Design the pressure tube of a single-acting lift cylinder for a warehouse stacker. Heights count from the seat on which the cylinder stands.

- A piston with a 40 mm polyurethane lip seal and a guide band runs in it over a stroke of 1,250 mm. Its seal travels between heights 65 and 1,323.
- The foot is closed by a round base of 50 mm diameter at height 50, with a 39.7 mm spigot 5 mm long. The top ends at height 1,368 in a neck that holds the rod's guide. Both joints are permanent.
- During assembly the piston enters from above, through the neck. Just above the tube a cone in the neck narrows from 42 to 40 mm, and presses the seal's lip to size.
- A side panel stands 26 mm from the cylinder's axis.
- Oil pressure reaches 15 MPa at the relief valve.
- Indoor use, 600 tubes a year.

A lip seal needs a smooth, round bore over more than a metre. Honed tube is sold that way, so the barrel is S355 tube of 40 mm bore, sawn to 1,318 mm, and the shop never machines its running surface. The steel also welds readily to base and neck.

The outside is 50 mm. That leaves 1 mm to the side panel, so the next thicker wall is ruled out, and 5 mm is plenty. At 15 MPa the hoop stress at the bore is 15 x (25² + 20²) / (25² - 20²) = 68 MPa.

Only the tube's two ends get other work. The top of the bore has a 0.3 mm chamfer, because a sawn edge there would cut the seal as the piston goes in. At full stroke the seal still lies 45 mm below that edge.

The foot stands on a base of the same diameter. Left square, it would give the weld no groove to fill, and a bead laid on the outside would have only the 1 mm to the side panel. So the foot's outer edge has a bevel of 4 mm x 45°, which is filled and ground flush. The 1 mm of wall inside it stands on the base. When the piston pushes against the rod's guide at 15 MPa, that weld carries 18.8 kN, or about 33 MPa over its 4 mm.

The part in build123d (millimetres):

```python
"""Cylinder barrel. Cut from honed tube; the top edge of its bore is broken, and its foot is bevelled for the weld.

z = 0 is the tube's foot, at height 50 above the seat.
"""

from build123d import *

BORE = 40
BARREL_D = 50
BASE_H = 50
BARREL_TOP = 1368
BARREL_EDGE = 0.3
BARREL_BEVEL = 4  # the groove for the weld to the base, filled and ground flush


def outline(points, plane=Plane.XY):
    """A closed sketch through corners (x, y), or (x, y, radius) where they are rounded."""
    if sum(a[0] * b[1] - b[0] * a[1] for a, b in zip(points, points[1:] + points[:1])) < 0:
        points = points[::-1]
    with BuildSketch(plane) as sketch:
        Polygon(*[p[:2] for p in points], align=None)
        for x, y, *radius in points:
            if radius and radius[0] > 0:
                fillet(sketch.vertices().sort_by_distance((x, y, 0))[0], radius[0])
    return sketch.sketch


def turn(profile, mode=Mode.ADD, plane=Plane.XY):
    """Revolves corners (radius, height) about the plane's normal."""
    section = Plane(plane.origin, x_dir=plane.x_dir, z_dir=-plane.y_dir)
    revolve(outline(profile, section), Axis(plane.origin, plane.z_dir), mode=mode)


r, bore, top = BARREL_D / 2, BORE / 2, BARREL_TOP - BASE_H
with BuildPart() as part:
    turn([(bore, 0), (r - BARREL_BEVEL, 0), (r, BARREL_BEVEL), (r, top), (bore + BARREL_EDGE, top), (bore, top - BARREL_EDGE)])

result = part.part
```
